- A window for the position lamps in a drone's sealed motor controller.
- The lamps: three pairs, 10 mm apart in a row, shining out through a 6 × 30 mm opening in the case's flat aluminium roof, which faces sideways in flight.
- Free roof round the opening: 13.5 mm between the case's edge and a boss at the first cooling fin, and 44.5 mm between two screw heads.
- The fins stand 8 mm high. Nothing may stick out above them, as cases are laid face down.
- The case is tested for leaks after assembly, so the joint has to be tight all round.
- Must be seen from the ground in daylight. Sun, spray chemicals, hosing.
- 320,000 a year.

A flat pane would be simple, but it would sit in a well between fins and screws and be hard to see from the side. I make a small clear box that stands up almost to the fins' height, injection moulded in polycarbonate for its clarity and toughness.

The foot is 12 × 42 mm, inside the 13.5 × 44.5 mm of free roof. Its hollow is 7.6 × 37.6 mm, so a rim 2.2 mm wide runs unbroken round the opening and takes the adhesive that seals it. There are no screws to leak.

The roof is 2 mm thick at 6.5 mm height. Three domes, 6 mm across and 1 mm high, sit over the lamp pairs and bring the top to 7.5 mm. The last 0.5 mm is left for the adhesive: a layer of 0.2 to 0.3 mm under the foot would lift domes of the fins' full height that far above the fins. Bonded, these end at 7.7 to 7.8 mm, still below the fins. Sides draw at 3° inside and out, and the upper edge is rounded by 1.5 mm. Polycarbonate can craze under some solvent-based sprays, so that needs a soak test. Plain grades also yellow and turn brittle in the sun, so this one must be UV-stabilised.

CAD program (CadQuery, mm):

```python
"""Arm lamp lens. Bonded all round the window in the case's roof, with a dome over each pair of lamps."""

import cadquery as cq

ESC_FINS = 8
LENS_L = 12
LENS_W = 42
LENS_H = ESC_FINS - 0.5  # leaves room for the adhesive under the foot
LAMP_PITCH = 10


def oblong(width, height, radius):
    return cq.Sketch().rect(width, height).vertices().fillet(radius)


body = (
    cq.Workplane("XY")
    .placeSketch(oblong(LENS_L, LENS_W, 3))
    .extrude(LENS_H - 1, taper=3)
    .faces(">Z")
    .edges()
    .fillet(1.5)
)
pocket = (
    cq.Workplane("XY")
    .placeSketch(oblong(LENS_L - 4.4, LENS_W - 4.4, 1.2))
    .extrude(LENS_H - 3, taper=3)
)
body = body.cut(pocket)

profile = (
    cq.Sketch()
    .polygon([(0, -1), (3, -1), (3, 0), (1.6, 1), (0, 1), (0, -1)])
    .vertices(cq.NearestToPointSelector((1.6, 1, 0)))
    .fillet(2)
)
for k in (-1, 0, 1):
    dome = (
        cq.Workplane("XZ", origin=(0, k * LAMP_PITCH, LENS_H - 1))
        .placeSketch(profile)
        .revolve(360, (0, 0, 0), (0, 1, 0))
    )
    body = body.union(dome)

result = body
```
